Side frame that carries one track of a pool robot; 20,000 a year. x runs back and z up from the front axle; depth runs outward from the panel's inner face.
- Front wheel: radius 68.5 at (0, 0). Rear wheel: radius 40 at (350, -28.5). Their bushes have 24.2 mm bores, seat at depth 7.8 and are keyed by two lugs at 17 mm radius. Retaining discs sit at depth 34.4, each on a 3.9 mm thread-forming screw in the centre and two 3 mm pegs, 6.6 mm before and behind it.
- Track: depth 8.5 to 48.5. Worst load at the track's middle: on the front axle 110 N along and 90 N up or down, on the rear axle 152 N along.
- Chassis bosses, 8.8 mm across at the inner face, tapering by 1° a side and reaching to depth 8: (10, 44), (28, -36), (95, -38), (95, 28), (245, -42), (245, 0).
- Shaft bushes, 19 mm outside with two lugs, enter from inside at (47, 0) and (-32.2, -27). The first has a nose that sits in the motor housing and lines the panel up before its screws go in.
- A 14.29 mm cross tube enters the rear axle to depth 31.
- An outer cover clips on 290 mm along the axle line, at depth 40.
- Always wet, chlorinated.

Both axles overhang, so stiffness and alignment matter most. Glass-filled polypropylene is stiff enough and takes up almost no water, so the centres stay put. Moulding makes axles, seats and ribs in one piece.

The axles are hollow stubs, 24 mm outside and about 19 inside, which keeps the wall near 2.5 mm. The worst load, 152 N on the rear axle, acts 25 mm from the plate: 3.8 N m over 824 mm³ is about 4.6 MPa.

The plate is 3.5 mm with an 8 mm rim. Between the wheels there is room for depth, so a ladder of ribs, reaching 30 mm out from the inner face, resists the twist from the track's offset pull.

Cups go over the six chassis bosses with 0.3 mm of play a side, and a screw clamps each cup's floor to its boss. Six ribs inside the rear stub hold the cross tube in a close sliding fit, drawn with 0.02 mm of play across. Cups, bores and stubs all open along one axis, so the core forms them from the inner face.

The model, in build123d:

```python
"""Left panel."""

from functools import cache
from math import acos, atan2, cos, degrees, hypot, radians, sin, sqrt, tan
from build123d import *

WALL = 2.5  # covers and small mouldings
DRAFT = 1
SIDES = (-1, 1)  # left, right
PILOT = {2.9: 2.3, 3.9: 3.1}  # cored holes for thread-forming screws
CLEAR = {2.9: 3.3, 3.9: 4.4, 3: 3.2, 4: 4.3}
AXLE_Z, IDLER_X, IDLER_Z = 74, 350, 45.5  # the two heights are also the radii over the tread
TRACK_Y = 156.5
TREAD_H = 2.5
BELT_T = 3
SLOPE = degrees(atan2(AXLE_Z - IDLER_Z, IDLER_X))
SPAN = hypot(IDLER_X, AXLE_Z - IDLER_Z)
WHEEL_R, IDLER_R = AXLE_Z - TREAD_H - BELT_T, IDLER_Z - TREAD_H - BELT_T
WHEEL_Y = 157.5
AXLE_D = 24
BUSH_D = 30
BUSH_FLANGE = 1.7
PANEL_Y, PANEL_T, AXLE_END_Y = 148, 3.5, 182.4
PANEL_SCREWS, PANEL_BOSS_Y = [(10, 118), (28, 38), (95, 36), (95, 102), (245, 32), (245, 74)], 156  # x, height above the pool's floor
BEAM_X, BEAM_H = (76, 140, 200, 270, 304), 30  # the panel's deep ribs between the wheels
TIE_D = 14.29
SIDE_CLIP_AT, SIDE_BOSS_Y, CLIP_W, CLIP_SPAN = 290, 188, 8, 9.6
MODULE = 2
RING_TEETH, PINION_TEETH, BRUSH_TEETH = 59, 12, 17
MOTOR_X = MODULE * (RING_TEETH - PINION_TEETH) / 2
SLEEVE_D = 19
SLEEVE_LONG = 8
LUG = (2, 4, 2)
BRUSH_Z = 47
BRUSH_X = -sqrt((MODULE * (RING_TEETH - BRUSH_TEETH) / 2) ** 2 - (AXLE_Z - BRUSH_Z) ** 2)


def post(x, y, z0, z1, d, draft=DRAFT, mouth=0.0, tip=0.0):
    """A round boss or core, d across at z0, that narrows toward z1. Lead-ins: a bore's mouth at z0, a pin's tip at z1."""
    seat, long = Plane((x, y, z0), x_dir=(1, 0, 0), z_dir=(0, 0, 1 if z1 > z0 else -1)), abs(z1 - z0)
    r = lambda along: d / 2 - along * tan(radians(draft))
    if mouth or tip:
        flank = dict.fromkeys([(r(0) + mouth, 0), (r(mouth), mouth), (r(long - tip), long - tip), (r(long) - tip, long)])
        return seat.location * turned([(0, 0), *flank, (0, long)])
    return Solid.make_cone(r(0), r(long), long, seat) if draft else Solid.make_cylinder(r(0), long, seat)


def pilot(x, y, z0, z1, screw):
    """A cored hole for a thread-forming screw, with its mouth at z0."""
    return post(x, y, z0, z1, PILOT[screw] + 0.1, 0.5, mouth=0.3)


def block(x, y, z0, z1, long, wide, radius=0.0, draft=DRAFT):
    """A pad, rib or core, long x wide at z0, that narrows toward z1."""
    with BuildPart() as part:
        with BuildSketch(Plane((x, y, z0), x_dir=(1, 0, 0), z_dir=(0, 0, 1 if z1 > z0 else -1))):
            RectangleRounded(long, wide, radius) if radius else Rectangle(long, wide)
        extrude(amount=abs(z1 - z0), taper=draft)
    return part.part.solid()


def turned(points):
    """An outline in radius and z, turned about z."""
    return Solid.revolve(Face(Wire.make_polygon([(r, 0, z) for r, z in points])), 360, Axis.Z)


def polar(r, angle):
    return r * cos(radians(angle)), r * sin(radians(angle))


def teardrop(front_r, rear_r, span=SPAN):
    """The outline round both axles, along its own middle line."""
    a = degrees(acos((front_r - rear_r) / span))
    (x0, y0), (x1, y1) = polar(front_r, a), polar(rear_r, a)
    return Face(Wire([Edge.make_three_point_arc((x0, y0), (-front_r, 0), (x0, -y0)), Edge.make_line((x0, -y0), (span + x1, -y1)),
                      Edge.make_three_point_arc((span + x1, -y1), (span + rear_r, 0), (span + x1, y1)), Edge.make_line((span + x1, y1), (x0, y0))]))


ON_AXLES = Pos(0, AXLE_Z) * Rot(0, 0, -SLOPE)
DISC_PEG = 6.6
BUSH_SEATS = [(MOTOR_X, AXLE_Z), (BRUSH_X, BRUSH_Z)]


def bush_lugs(x=0, y=0, grow=0.0):
    """Two lugs beside a journal bush's flange, or their notches."""
    out, wide, high = LUG
    return [block(x, y + s * SLEEVE_D / 2, 0, high + grow, wide + 2 * grow, 2 * (out + grow), draft=3) for s in SIDES]


@cache
def left_panel():
    """x runs back and y up from the pool's floor, so the front axle lies at (0, 74); z is the depth from the inner face."""
    rim, axles = TRACK_Y - PANEL_Y - 0.5, [(0, AXLE_Z), (IDLER_X, IDLER_Z)]
    shoulder, end = WHEEL_Y - BUSH_FLANGE - PANEL_Y, AXLE_END_Y - PANEL_Y
    cup, deep_cup = PANEL_BOSS_Y - PANEL_Y, SIDE_BOSS_Y - PANEL_Y
    with BuildPart() as panel:
        with BuildSketch():
            add(ON_AXLES * teardrop(WHEEL_R - 1.5, IDLER_R - 1.5))
        extrude(amount=rim, taper=DRAFT)
        with BuildSketch(Plane.XY.offset(PANEL_T)):
            add(ON_AXLES * teardrop(WHEEL_R - 4.2, IDLER_R - 4.2))
        extrude(amount=rim - PANEL_T, taper=-DRAFT, mode=Mode.SUBTRACT)
        # ribs: low under the wheels, a deep ladder between them
        add([ON_AXLES * block(SPAN / 2, y, PANEL_T, rim - 0.5, SPAN - 32, 2.2) for y in (-9, 9)])
        add([ON_AXLES * block(x, 0, PANEL_T, rim - 0.5, 2.2, 2 * (WHEEL_R - 3 - x * sin(radians(SLOPE)))) for x in BEAM_X])
        add([ON_AXLES * block((BEAM_X[0] + BEAM_X[-1]) / 2, y, PANEL_T, BEAM_H, BEAM_X[-1] - BEAM_X[0], 2.4, draft=0.5) for y in (-9, 9)])
        add([ON_AXLES * block(x, 0, PANEL_T, BEAM_H, 2.4, 2 * (WHEEL_R - 12 - x * sin(radians(SLOPE))), draft=0.5) for x in BEAM_X])
        for x, y in PANEL_SCREWS[:2]:  # the front stub is braced to its two screws
            add(Pos(0, AXLE_Z) * Rot(0, 0, degrees(atan2(y - AXLE_Z, x))) * block(30, 0, PANEL_T, rim - 0.5, 28, 2.6))
        # stub axles with their keyed shoulders; cups for the screws and the side cover's clip; seats of the bushes
        for x, y in axles:
            add(post(x, y, PANEL_T, shoulder, BUSH_D + 6.4))
            add([post(x, y, PANEL_T, rim, BUSH_D + 1.8, -DRAFT), *[block(x + s * 17, y, shoulder - 3, rim, 5, 5.2, draft=-3) for s in SIDES]], mode=Mode.SUBTRACT)
            add(post(x, y, shoulder, end, AXLE_D, 0.5, tip=0.6) + post(x, y, shoulder, PANEL_T, AXLE_D, -0.5))
        add([post(x, y, PANEL_T, cup + PANEL_T, 14.6) for x, y in PANEL_SCREWS])
        add(ON_AXLES * post(SIDE_CLIP_AT, 0, PANEL_T, deep_cup, 21))
        add([post(x, y, PANEL_T, SLEEVE_LONG, SLEEVE_D + 5.4) for x, y in BUSH_SEATS])
        holes = [post(x, y, 0, cup, 9.4) for x, y in PANEL_SCREWS] + [post(x, y, cup, cup + PANEL_T, CLEAR[3.9], 0) for x, y in PANEL_SCREWS]
        holes += [ON_AXLES * post(SIDE_CLIP_AT, 0, 0, deep_cup - PANEL_T, 15.8), ON_AXLES * block(SIDE_CLIP_AT, 0, deep_cup - PANEL_T, deep_cup, CLIP_W + 0.8, CLIP_SPAN + 0.2, draft=0)]
        holes += [post(x, y, 0, SLEEVE_LONG, SLEEVE_D, 0.5, mouth=0.4) for x, y in BUSH_SEATS]
        holes += [notch for x, y in BUSH_SEATS for notch in bush_lugs(x, y, 0.1)]
        # in the rear stub, six ribs hold the cross tube's end in a close sliding fit
        grip = [Pos(*axles[1]) * Rot(0, 0, a) * block(SLEEVE_D / 2, 0, 0, end, 6, 2, draft=-0.5) - post(*axles[1], 0, end, TIE_D + 0.02, 0, mouth=0.8) for a in range(30, 360, 60)]
        for (x, y), ribs in zip(axles, ([], grip)):
            holes += [post(x, y, 0, end - WALL, SLEEVE_D, 0.5, mouth=0.4) - [post(x, y, end - 13, end, 7.6, -0.5), *ribs], pilot(x, y, end, end - 14, 3.9)]
            holes += [post(x + s * DISC_PEG, y, end - WALL, end, 3.2, 0) for s in SIDES]
        add(holes, mode=Mode.SUBTRACT)
    return panel.part


with BuildPart() as panel:
    add(left_panel())

result = panel.part
```
